Air for the oil cooler enters through an opening in the body's side, and an equal opening on the far side lets air through the bay. Each needs a cover that a fitter can take off: two a machine, 120 a year.

Datum: the opening's lower front corner, y rearward, z up. The opening is 363 long and 247 high in 2 mm sheet. Holes for 4.8 mm tapping screws lie at y -12 and 375, each at z -2, 106 and 214. Above, a bracket comes down to z 266; below, the sheet ends at z -23. Behind the near opening a wall at y 295 parts the cooler, in front of it, from the petrol tank. On the far side the oil tank stands 10 behind the sheet, from y 119 rearward and up to z 230.

The cooler's core stands 25 behind the sheet and sheds 4 kW with an 80 W fan on its inner side, so no blade can be reached from here. Keep out stones and splashed lumps of concrete. The cover will be kicked and hosed.

No finger can reach the fan past the core, so the slots are sized for air and stones. I cut 40 of them, 60 x 11 mm, in ten rows of four. That opens about 250 cm² and stops anything thicker than 11 mm. The cooler doesn't get all of it: the petrol tank's wall cuts off the last slot of every other row, and all but 12 mm of it in the rows between, which leaves 196 cm². On the far side only 13 slots and the front ends of nine more stand clear of the oil tank, 95 cm² in all; the rest breathes through the 10 mm gap. Whether the cooler still sheds its 4 kW has to be tried on a machine with both covers on. Alternate rows are shifted by 14 mm. The bars between rows are 14 wide, stiff enough to take a kick, and every slot lies inside the opening, so none is blocked by the sheet behind.

The cover is flat 2 mm DC01, 415 x 279, laser-cut with no bends. It overlaps the opening by 26 at the ends and 16 above and below, which takes in the six screws and stays 3 under the bracket. Screw holes are 5.5 for 4.8 mm screws. The same piece fits both sides. Its edges are broken by 0.3 mm and painted.

The model, in FreeCAD:

```python
"""Grille, drawn flat in the machine's coordinates: x runs rearward, y up, z through the sheet. The brief's datum lies at x 1271, y 599."""

import FreeCAD as App
import Part
from FreeCAD import Vector

SKIN = 2
EDGE_BREAK = 0.3  # brushed onto the cut edges of plates, panels and tubes too large for the tumbler, before they are painted
GRILLE, GRILLE_SCREWS = (1245, 1660, 583, 862), [(y, z) for y in (1259, 1646) for z in (597, 705, 813)]
SLOT_L, SLOT_W, SLOT_FIRST, SLOT_PITCH, SLOT_COUNT, SLOT_STAGGER = 60, 11, (1305, 610), (93, 25), (4, 10), 14


def panel(x0, x1, y0, y1, radius):
    box = Part.makeBox(x1 - x0, y1 - y0, SKIN, Vector(x0, y0, 0))
    return box.makeFillet(radius, [e for e in box.Edges if e.BoundBox.ZLength > SKIN / 2])


def slot(x, y):
    r = SLOT_W / 2
    c = SLOT_L / 2 - r
    a, b = Vector(x - c, y - r, 0), Vector(x + c, y - r, 0)
    d, e = Vector(x + c, y + r, 0), Vector(x - c, y + r, 0)
    wire = Part.Wire([
        Part.LineSegment(a, b).toShape(),
        Part.Arc(b, Vector(x + c + r, y, 0), d).toShape(),
        Part.LineSegment(d, e).toShape(),
        Part.Arc(e, Vector(x - c - r, y, 0), a).toShape(),
    ])
    return Part.Face(wire).extrude(Vector(0, 0, SKIN))


def holes(d, centres):
    return [Part.makeCylinder(d / 2, SKIN, Vector(x, y, 0)) for x, y in centres]


def cut_edges(sheet, thick):
    """The edges of a sheet's outline and openings on both its sides, without screw holes."""
    return [e for e in sheet.Edges if e.BoundBox.ZLength < thick / 2 and len(e.Vertexes) == 2]


slots = [
    slot(SLOT_FIRST[0] + i * SLOT_PITCH[0] + (j + 1) % 2 * SLOT_STAGGER, SLOT_FIRST[1] + j * SLOT_PITCH[1])
    for i in range(SLOT_COUNT[0])
    for j in range(SLOT_COUNT[1])
]
sheet = panel(*GRILLE, 6).cut(slots + holes(5.5, GRILLE_SCREWS))

result = sheet.makeChamfer(EDGE_BREAK, cut_edges(sheet, SKIN))
Part.show(result)
```
